Two jobs fall to one small part on a belt-driven carriage: it holds a 2 mm pitch belt in the carriage's jaw against a 28 N pull, and it trips the home sensor. The jaw is 18 mm long with two M3 threads 10 mm apart; taking the point midway between them on the jaw's face as datum, the belt lies 3.2 to 9.2 mm up, teeth outward and standing 0.25 mm proud. At home, the sensor's beam is 18 mm ahead and must be let go once the carriage has moved back 2 mm; its 5 mm slot is centred 22.7 mm up, opens toward the part 11.4 mm behind the jaw's face and ends at 17.4 mm, while a pulley 16 mm across, centred 21 mm ahead, reaches 10.7 mm up. It works dry, and 1,500 are needed a year.

Both jobs need only a flat plate and a tab, so this is 2 mm aluminium 5052-H32, laser cut with one bend and tumbled to take off the burrs.

The plate is 18 mm wide, as long as the jaw, and presses on nine teeth. It is flat, so it doesn't mesh with them, and friction on the belt's two faces bears the pull. At a coefficient of 0.3 that takes a press of 28 / (2 × 0.3) = 47 N, or 5 N a tooth. Squeezing rubber teeth 0.7 mm high by 0.25 mm gives about twice that: with a modulus near 5 MPa, 5 × 0.25 / 0.7 = 1.8 MPa on some 1 × 6 mm of each tooth, or 11 N. Two 3.4 mm holes take the screws below the belt, so the belt isn't pierced.

The plate rises past the belt and turns back over the jaw as the flag. The flag reaches 15.9 mm behind the jaw's face, which puts 4.5 mm of it in the sensor's slot and leaves 1.5 mm to the slot's end. It has 1.5 mm above and below.

Its front edge lies 20 mm ahead of the jaw's middle, 2 mm past the beam at home, so it lets go after 2 mm. The part that sticks out ahead starts 12.7 mm up and passes 2 mm over the pulley.

The part in FreeCAD (millimetres):

```python
"""Belt clamp. The brief's datum lies at (45.35, 0, 0.8); z is up, ahead is -y, and the jaw's face looks along +x."""

import math

import FreeCAD as App
import Part
from FreeCAD import Vector

LEFT = Vector(-1, 0, 0)
CLEAR = {3: 3.4, 4: 4.5}  # clearance holes
T, BEND_R = 2, 2
ZONE = T + BEND_R
WALL_X = -3
RAIL_X = -29
RAIL_Z = 64.5
BELT_X = 22
PULLEY_R = 6.1
TOOTH = 0.7
BELT_SQUEEZE = 0.25
DRIVE_Y = 149
DRIVE_L = 18
DRIVE_FACE = BELT_X - PULLEY_R + TOOTH - BELT_SQUEEZE - RAIL_X  # the clamp presses on 9 teeth
JAW_Z = -2.5
CLAMP_HOLES = [Vector(DRIVE_FACE, y, 0.8) for y in (-5, 5)]
FLAG_Y, FLAG_Z = 131, 88


def block(xs, ys, zs):
    return Part.makeBox(xs[1] - xs[0], ys[1] - ys[0], zs[1] - zs[0], Vector(xs[0], ys[0], zs[0]))


def holes(points, out, d, depth):
    """Holes into the face that looks along out."""
    return [Part.makeCylinder(d / 2, depth, p, out * -1) for p in points]


def span(size, middle=0):
    return middle - size / 2, middle + size / 2


def folded(corners, reach):
    """Sheet bent along a middle line, between two offsets of its plane."""
    (x, foot), (_, z), (tip, _) = corners
    # centre of the bend
    cx, cz = x + T / 2 - ZONE, z + T / 2 - ZONE

    def point(px, pz):
        return Vector(px, -reach[0], pz)

    def on_bend(radius, angle):
        a = math.radians(angle)
        return point(cx + radius * math.cos(a), cz + radius * math.sin(a))

    outer = [on_bend(ZONE, a) for a in (0, 45, 90)]
    inner = [on_bend(BEND_R, a) for a in (90, 45, 0)]
    edges = [
        Part.makeLine(point(x + T / 2, foot), outer[0]),
        Part.Arc(*outer).toShape(),
        Part.makeLine(outer[2], point(tip, z + T / 2)),
        Part.makeLine(point(tip, z + T / 2), point(tip, z - T / 2)),
        Part.makeLine(point(tip, z - T / 2), inner[0]),
        Part.Arc(*inner).toShape(),
        Part.makeLine(inner[2], point(x - T / 2, foot)),
        Part.makeLine(point(x - T / 2, foot), point(x + T / 2, foot)),
    ]
    return Part.Face(Part.Wire(edges)).extrude(Vector(0, reach[0] - reach[1], 0))


x, z = DRIVE_FACE + T / 2, FLAG_Z - RAIL_Z
clamp = folded([(x, z - 10), (x, z), (WALL_X + 3.5 - RAIL_X, z)], (0, DRIVE_Y - FLAG_Y + 2))
clamp = clamp.fuse(block((DRIVE_FACE, DRIVE_FACE + T), span(DRIVE_L), (JAW_Z - 0.5, z - ZONE - 1)))
clamp = clamp.removeSplitter()
clamp = clamp.cut(holes(CLAMP_HOLES, LEFT, CLEAR[3], T))

result = clamp
Part.show(result)
```
